On the table of a welding robot, each new workpiece must be pushed against the same stop, so that the robot finds the joint.

- It stands on a flat, bare steel table top, 8 mm thick, and stays there for good.
- It takes an M10 stop screw at either of two places, 54 mm apart and 34 mm above the table top. The screw lies level and is set by turning, then locked with a nut.
- An operator may shove work against the screw with 500 N.
- Room on the table: 240 mm along the stop line and 100 mm across it.
- Spatter lands on it, and it is hit with a hammer now and then.

The yearly need is 400.

A piece of rolled angle already has the two faces that this job needs: one to weld to the table and one to hold the screw. I use 50 x 50 x 5 mm in S235, sawn 190 mm long, with two M10 holes drilled and tapped through the upright leg.

The 500 N push acts 29 mm above the lower leg's upper face, which gives 14.5 N m. If only 60 mm of the length carries it, the section modulus is 60 x 5²/6 = 250 mm³ and the stress 58 MPa, well inside S235.

The 5 mm wall holds just over three turns of M10 thread. That is enough to set a screw, and the lock nut behind it takes up the play. The holes' centres sit 16 mm under the top edge, so a hammer blow there doesn't close the thread. The foot's 50 mm width gives long welds, well apart.

The part in OpenSCAD (millimetres):

```openscad
// Fence.

$fn = 96;

eps = 0.01;

leg = 50;
wall = 5;
length = 190;

// stop screws, tapped through
screw_d = 10;
screw_xs = [58, 112];
screw_z = 34;

module angle_bar() {
    rotate([90, 0, 90])
        linear_extrude(length)
            polygon([[0, 0], [leg, 0], [leg, wall], [wall, wall], [wall, leg], [0, leg]]);
}

module stop_screws() {
    for (x = screw_xs)
        translate([x, -eps, screw_z])
            rotate([-90, 0, 0])
                cylinder(d = screw_d, h = wall + 2 * eps);
}

difference() {
    angle_bar();
    stop_screws();
}
```
